This is the lower half of the case of a pluggable optical module, 50,000 a year. In mm: x from the cage mouth toward the tip, z up from the lower face, y from the centre.
- Cage: takes a module 18.35 wide; shoulders for its side flaps at x 18.6, 62.5 N each.
- Two LC ports, 4.69 square, y ±3.125, z 4.0; plug catch at x -16.8. Nothing ahead of x -20.
- Receptacles drop in from above: barrel 2.92 reaching x -10.9, flange 5 x 1 from x -6.9, neck 4.0 behind it to x -4.0. A gasket 0.65 thick ahead of the flanges is squeezed to 0.5.
- Optical boxes 5.6 x 5.4 on the port axes, x 0 to 18.8, free to shift 0.5 along x.
- Board 15.5 x 1.0 from x 22.4, its card edge ending at x 50.7, underside z 2.3, with a 3.1 hole at x 43.3.
- Lid meets it at z 6.2, sealed against radio noise; M1.6 screws at (-3.5, ±6.8) and (43.3, 0).
- Latch arms 0.3 thick at y ±9.0, z 1.2 to 7.3, dipping 0.8 inward from x 13.6 and ramping back out from x 18.8 to a tip 2.2 high that ends at x 20.9, each with a window x 5.7 to 12.7, z 2.4 to 6.1; they slide 1.6 outward and must be stopped at both ends, 15 N each.
- A plate joins the arms under the nose, x -8.9 to -0.1, its top at z -1.15. The pull tab's roots, moulded over the arms' front ends, take up y 7.0 to 9.4 on each side, x -17.6 to -10, z 1.0 to 10.7.
- Two return springs, 1.5 diameter, 6.1 long, from x -8.6 at y ±3.125, under the receptacles.
- A label on the lower face must not rub.

The shell has to hold fibre, board and latch in one set of positions, so I make it one zinc die casting, nickel plated, with slides for the ports and side grooves.

Both ports are whole in this piece. Their roofs are slotted 3.4 wide, which lets the 2.92 barrels drop in. Lips 1.2 thick at the mouth form the catches.

The board lies on side ledges at z 2.3. A 3.0 boss through its hole takes the mating force and the rear screw.

Each side groove starts at z 1.05 and is open at the seam. A lug 5.4 long stands in it to stop the arm both ways. Behind the lug the groove deepens to y 8.0 for the dipped arm and the flap, and ends at the shoulder, but for a pocket 2.5 high that runs on to x 21.1 for the arm's tip. A bevel on the shoulder lets a lifted flap ride out.

The floor is 0.9 thick, less a 0.15 recess for the label. A tongue 0.7 thick runs on to x 51.2 under the card edge. Rebates 0.5 deep along the seams take gaskets.

The model, in FreeCAD:

```python
"""Bottom shell."""

from math import radians, tan
import FreeCAD as App
import Part
from FreeCAD import Vector

WIDTH, HEIGHT, TIP_X = 18.35, 8.5, 52.4
SIDE = WIDTH / 2
STOP_X = TIP_X - 4.2
LATCH_X = STOP_X - 29.6  # shoulders for the cage's flaps
LEAD_OUT, LEAD_OUT_L = 0.25, 0.5  # a lifted flap rides over this bevel on the shoulder
LEAD_IN, LEAD_IN_L = 0.4, 0.7  # bevels that find the cage's mouth
CARD_T = 1.0
CARD_Z = 2.3
CARD_TOP = CARD_Z + CARD_T
PORT = 4.69
PORT_PITCH = 6.25
AXIS_Z = 4.0
PORT_YS = (PORT_PITCH / 2, -PORT_PITCH / 2)  # transmit, receive
CATCH_X, KEY_W, KEY_TOP, LEVER_W, EAR_L, HOOD_L, PORT_LEAD = -16.8, 3.4, 7.45, 2.4, 3, 3, 0.2
PORT_END, STUB_X = CATCH_X + 8.7, CATCH_X + 9.9
SEAM_Z, BODY_END, WALL, EDGE_R = 6.2, 44.8, 0.9, 0.3
DRAFT = 2
SLIDE_DRAFT = 0.5
ROOM_R = 0.4
GAP = 0.1
NOSE_X, NOSE_Z, NOSE_SIDE, NOSE_R, NOTCH_X = -18, -1.05, 7.9, 0.6, 0.7
PORT_TOP, CHEEK_SIDE, CHEEK_Z = 9.2, 6.7, 0.7  # the nose is narrower between the pull tab's roots
GUSSET_X, GUSSET_SIDE = -9.3, 7.6  # ties the ports' walls to the body's
BROW_Z = 10.1
GUARD_END, GUARD_W, GUARD_T, GUARD_R = 51.2, 14, 0.7, 0.9
RECESS_X, RECESS_L, RECESS_W, RECESS_DEPTH, RECESS_R = 27.2, 28, 15.8, 0.15, 1.3
FLUTE_X, FLUTE_W, FLUTE_DEPTH = -15.2, 1.1, 1.0
SADDLE_END, SADDLE_SIDE = -5, 6.5
NECK_SIDE, OPTICS_X, OPTICS_SIDE, BAY_X, BAY_SIDE = 5.3, -1.2, 7.1, 22, 8  # rooms; the units fit wherever they focus
LEDGE_SIDE, END_WALL, TRACK_RELIEF = 7.3, 2, 0.4  # the end walls stay clear of the board's tracks
REBATE_W, REBATE_DEPTH, REBATE_END = 0.55, 0.5, 44  # the seam gasket's seat
SCREW_D = 1.6
TAP_DRILL = 1.25
TAP_DEPTH = 5
DRILL_DEPTH = 5.7
FRONT_SCREWS = [(-3.5, 6.8), (-3.5, -6.8)]
REAR_SCREW = (43.3, 0)
BOSS_D = 3.0
BOSS_Z = 5.2
SHEET = 0.3
PLAY = 0.15
STROKE = 1.6
PUNCH_R = 0.2
PLATE_END = -0.1
ARM_Y = 9.0
ARM_Z = HEIGHT / 2
ARM_H = 6.1
JOG = 0.8
RAMP_END, RAMP_H = 20.9, 2.2
WINDOW_X, WINDOW_L, WINDOW_H = 5.7, 7, 3.7
LUG_END = WINDOW_X + WINDOW_L - STROKE
GROOVE_SIDE, GROOVE_Z, GROOVE_TOP = ARM_Y - SHEET / 2 - PLAY, ARM_Z - ARM_H / 2 - PLAY, ARM_Z + ARM_H / 2 + PLAY
DIP_SIDE = ARM_Y - JOG - SHEET / 2 - GAP / 2  # backs the ramp as it lifts a flap
SPRING_X, POCKET_W, POCKET_DEPTH, POCKET_END = -8.6, 1.9, 1.7, -1.6
FLANGE_D = 5
FLANGE_L = 1
NECK_D = 4
CASE_D = 2.9
RING_GAP = 0.5
RING_LEAD = 0.15

X, Y, Z = Vector(1, 0, 0), Vector(0, 1, 0), Vector(0, 0, 1)


def block(x0, x1, y0, y1, z0, z1):
    """A box between limits."""
    return Part.makeBox(x1 - x0, y1 - y0, z1 - z0, Vector(x0, y0, z0))


def prism(points, way):
    """A polygon extruded along a vector."""
    return Part.Face(Part.makePolygon([*points, points[0]])).extrude(way)


def slot(x0, x1, y, z, length, width, angle=0):
    """A round-ended slot along x, centred on y and z; its length lies along y until turned."""
    r = width / 2
    c = length / 2 - r
    outline = [
        Part.LineSegment(Vector(x0, -c, -r), Vector(x0, c, -r)),
        Part.Arc(Vector(x0, c, -r), Vector(x0, c + r, 0), Vector(x0, c, r)),
        Part.LineSegment(Vector(x0, c, r), Vector(x0, -c, r)),
        Part.Arc(Vector(x0, -c, r), Vector(x0, -c - r, 0), Vector(x0, -c, -r)),
    ]
    body = Part.Face(Part.Wire([g.toShape() for g in outline])).extrude(X * (x1 - x0))
    return body.rotated(Vector(), X, angle).translated(Vector(0, y, z))


def edges_along(shape, axis):
    return [e for e in shape.Edges if abs(e.tangentAt(e.FirstParameter).dot(axis)) > 0.9999]


def both_sides(shape):
    return shape.fuse(shape.mirror(Vector(), Y))


def lean(height, angle=DRAFT):
    return height * tan(radians(angle))


def rooms(steps, end, mouth, floor, seat=False):
    """Drafted rooms in a row, each given by the x where it begins and its half width. A seat keeps its floor's edge sharp."""
    cores = []
    inset = lean(mouth - floor)
    ends = [*(x + 1 for x, _ in steps[1:]), end]  # each room runs on into the next, wider one
    for (x0, side), x1 in zip(steps, ends):
        wedge = Part.makeWedge(
            x0 + inset, floor, inset - side, -side, x0,
            x1 - inset, mouth, side - inset, side, x1,
        )
        cores.append(wedge.rotated(Vector(), X, 90))
    core = cores[0]
    for other in cores[1:]:
        core = core.fuse(other).removeSplitter()
    sharp = (mouth, floor) if seat else (mouth,)
    return core.makeFillet(ROOM_R, [e for e in core.Edges if all(abs(e.CenterOfMass.z - z) > GAP for z in sharp)])


def arm_grooves():
    """The room of the slider's arms and the cage's flaps in the sides of both shells."""
    lug = block(
        WINDOW_X, LUG_END, GROOVE_SIDE, GROOVE_SIDE + 1, ARM_Z - WINDOW_H / 2 + PLAY, ARM_Z + WINDOW_H / 2 - PLAY
    )
    lug = lug.makeFillet(PUNCH_R, edges_along(lug, Y))  # stop lug
    dip = block(LUG_END, LATCH_X, DIP_SIDE, DIP_SIDE + 1 + JOG, GROOVE_Z, GROOVE_TOP)
    ramp = block(
        LATCH_X, RAMP_END + 2 * GAP, DIP_SIDE, DIP_SIDE + 1 + JOG,
        ARM_Z - RAMP_H / 2 - PLAY, ARM_Z + RAMP_H / 2 + PLAY,
    )
    bevel = prism(
        [
            Vector(LATCH_X, SIDE - LEAD_OUT, GROOVE_Z),
            Vector(LATCH_X + LEAD_OUT_L, SIDE, GROOVE_Z),
            Vector(LATCH_X, SIDE, GROOVE_Z),
        ],
        Z * (GROOVE_TOP - GROOVE_Z),
    )
    groove = block(NOSE_X, LATCH_X, GROOVE_SIDE, GROOVE_SIDE + 1, GROOVE_Z, GROOVE_TOP).cut(lug)
    return both_sides(groove.multiFuse([dip, ramp, bevel]).removeSplitter())


def lead_ins(x):
    """The bevels on both sides of an end that enters the cage."""
    return both_sides(
        prism([Vector(x - LEAD_IN_L, SIDE, 0), Vector(x, SIDE - LEAD_IN, 0), Vector(x, SIDE, 0)], Z * BROW_Z)
    )


def receptacle_seats():
    """The room of both receptacles and their gasket in the saddles, with ramps that squeeze the gasket as they go in."""
    front, rear = STUB_X - RING_GAP, STUB_X + FLANGE_L
    seats = slot(front, rear, 0, AXIS_Z, PORT_PITCH + FLANGE_D + GAP, FLANGE_D + GAP)
    parts = []
    for x0, x1, d in ((PORT_END - 1, STUB_X, CASE_D + 2 * GAP), (STUB_X, SADDLE_END + 1, NECK_D + GAP)):
        for y in PORT_YS:
            parts.append(Part.makeCylinder(d / 2, x1 - x0, Vector(x0, y, AXIS_Z), X))
    ramps = prism(
        [
            Vector(x, -(PORT_PITCH + FLANGE_D) / 2, z)
            for x, z in [
                (front - RING_LEAD, AXIS_Z), (front, AXIS_Z - RING_GAP), (rear, AXIS_Z - RING_GAP),
                (rear + RING_LEAD, AXIS_Z), (rear, AXIS_Z + RING_GAP), (front, AXIS_Z + RING_GAP),
            ]
        ],
        Y * (PORT_PITCH + FLANGE_D),
    )
    return seats.multiFuse([*parts, ramps])


def port_cores():
    """The two LC ports, with the slots for the plugs' latches."""
    depth = PORT_END - NOSE_X
    mouth = PORT + 2 * lean(depth - HOOD_L / 2, SLIDE_DRAFT)  # to size where the plug's nose sits
    ports = []
    for y in PORT_YS:
        for size, length, taper in ((mouth, depth, SLIDE_DRAFT), (mouth + 2 * PORT_LEAD, 2 * PORT_LEAD, 45)):
            a = size / 2
            b = a - lean(length, taper)
            core = Part.makeWedge(-a, 0, -a, -b, -b, a, length, a, b, b)
            ports.append(core.rotated(Vector(), Z, -90).translated(Vector(NOSE_X, y, AXIS_Z)))
        for width, top in ((KEY_W, KEY_TOP), (LEVER_W, PORT_TOP)):
            ports.append(block(NOSE_X, CATCH_X, y - width / 2, y + width / 2, AXIS_Z, top))
    return ports[0].multiFuse(ports[1:])


tapped = True

# body and card guard
shell = prism(
    [
        Vector(x, -SIDE, z)
        for x, z in [
            (0, 0), (GUARD_END - LEAD_IN_L, 0), (GUARD_END, EDGE_R), (GUARD_END, GUARD_T), (BODY_END, GUARD_T),
            (BODY_END - lean(SEAM_Z - GUARD_T, 1), SEAM_Z), (0, SEAM_Z),
        ]
    ],
    Y * WIDTH,
)
shell = shell.makeFillet(EDGE_R, [e for e in edges_along(shell, X) if e.CenterOfMass.z < GAP])
guard = block(0, GUARD_END, -GUARD_W / 2, GUARD_W / 2, 0, GROOVE_Z)
guard = guard.makeFillet(GUARD_R, edges_along(guard, Z))
corners = block(BODY_END, TIP_X + 1, -SIDE - 2, SIDE + 2, 0, GROOVE_Z).cut(guard)
corners = corners.makeFillet(GUARD_R, [e for e in edges_along(corners, Z) if e.CenterOfMass.x < BODY_END + GAP])
notches = both_sides(block(-1, NOTCH_X, NOSE_SIDE, SIDE + 1, 0, GROOVE_Z))
shell = shell.cut(corners).cut(notches).cut(lead_ins(BODY_END))

# nose
brim = block(NOSE_X, PLATE_END, -NOSE_SIDE, NOSE_SIDE, NOSE_Z, CHEEK_Z)
brim = brim.makeFillet(NOSE_R, [e for e in edges_along(brim, X) if e.CenterOfMass.z < 0])
cheeks = prism(
    [
        Vector(x, -CHEEK_SIDE, z)
        for x, z in [
            (NOSE_X, CHEEK_Z), (PORT_END, CHEEK_Z), (PORT_END, SEAM_Z),
            (PORT_END - lean(PORT_TOP - SEAM_Z), PORT_TOP), (NOSE_X, PORT_TOP),
        ]
    ],
    Y * (2 * CHEEK_SIDE),
)
shell = (
    shell.fuse(brim)
    .fuse(cheeks)
    .fuse(block(PORT_END, 0, -GROOVE_SIDE, GROOVE_SIDE, GROOVE_Z, SEAM_Z))
    .fuse(block(PORT_END, 0, -NOSE_SIDE, NOSE_SIDE, 0, GROOVE_Z))
    .fuse(block(GUSSET_X, PORT_END, -GUSSET_SIDE, GUSSET_SIDE, CHEEK_Z, SEAM_Z))
    .removeSplitter()
    .cut(arm_grooves())
)

# rooms for the optics and the board, which lies on a ledge
rebate = [(OPTICS_X - GAP, OPTICS_SIDE + REBATE_W), (BAY_X - REBATE_W, BAY_SIDE + REBATE_W)]
boss_top_r = BOSS_D / 2 - lean(BOSS_Z - CARD_TOP)
shell = (
    shell.cut(rooms([(SADDLE_END, NECK_SIDE)], OPTICS_X + 1, SEAM_Z, NOSE_Z + POCKET_DEPTH + WALL))
    .cut(rooms([(OPTICS_X, OPTICS_SIDE)], BAY_X + 1, SEAM_Z, WALL))
    .cut(rooms([(BAY_X, LEDGE_SIDE)], BODY_END - END_WALL + lean(SEAM_Z - CARD_Z), SEAM_Z, WALL))
    .cut(rooms([(BAY_X, BAY_SIDE)], TIP_X, SEAM_Z, CARD_Z, seat=True))
    .cut(rooms([(BAY_X + 1, LEDGE_SIDE)], TIP_X, SEAM_Z, CARD_Z - TRACK_RELIEF, seat=True))
    .cut(rooms(rebate, REBATE_END, SEAM_Z, SEAM_Z - REBATE_DEPTH, seat=True))
    .fuse(Part.makeCylinder(BOSS_D / 2, CARD_TOP - WALL, Vector(*REAR_SCREW, WALL)))
    .fuse(Part.makeCone(BOSS_D / 2, boss_top_r, BOSS_Z - CARD_TOP, Vector(*REAR_SCREW, CARD_TOP)))
    .removeSplitter()
)

# saddle and ports; a window for the plug's ears behind each catch, then a roof with the slot for its latch
shell = (
    shell.cut(block(PORT_END, SADDLE_END, -SADDLE_SIDE, SADDLE_SIDE, AXIS_Z, SEAM_Z))
    .cut(block(PORT_END, SADDLE_END + 1, GAP * 2 - NECK_SIDE, NECK_SIDE - GAP * 2, AXIS_Z, SEAM_Z))
    .cut(receptacle_seats())
    .cut(port_cores())
)
for width, end in ((PORT + 3 * GAP, CATCH_X + EAR_L), (KEY_W, PORT_END)):
    low, high = width / 2, width / 2 + lean(PORT_TOP - SEAM_Z)
    for y in PORT_YS:
        shell = shell.cut(
            prism(
                [
                    Vector(CATCH_X, y - low, SEAM_Z), Vector(CATCH_X, y + low, SEAM_Z),
                    Vector(CATCH_X, y + high, PORT_TOP), Vector(CATCH_X, y - high, PORT_TOP),
                ],
                X * (end - CATCH_X),
            )
        )

# spring pockets, the flutes in front of them, and the label's recess
for x0, x1, w, depth in ((SPRING_X, POCKET_END, POCKET_W, POCKET_DEPTH), (FLUTE_X, SPRING_X, FLUTE_W, FLUTE_DEPTH)):
    for y in PORT_YS:
        shell = shell.cut(slot(x0, x1, y, NOSE_Z, 2 * depth, w, 90))
recess = block(
    RECESS_X - RECESS_L / 2, RECESS_X + RECESS_L / 2, -RECESS_W / 2, RECESS_W / 2, 0, RECESS_DEPTH
)
shell = shell.cut(recess.makeFillet(RECESS_R, edges_along(recess, Z)))
if tapped:
    for x, y in FRONT_SCREWS:
        shell = shell.cut(Part.makeCylinder(TAP_DRILL / 2, DRILL_DEPTH, Vector(x, y, SEAM_Z), -Z))
        shell = shell.cut(Part.makeCylinder(SCREW_D / 2, TAP_DEPTH, Vector(x, y, SEAM_Z), -Z))
    shell = shell.cut(Part.makeCylinder(SCREW_D / 2, BOSS_Z + 1, Vector(*REAR_SCREW, BOSS_Z), -Z))

result = shell.removeSplitter()
Part.show(result)
```
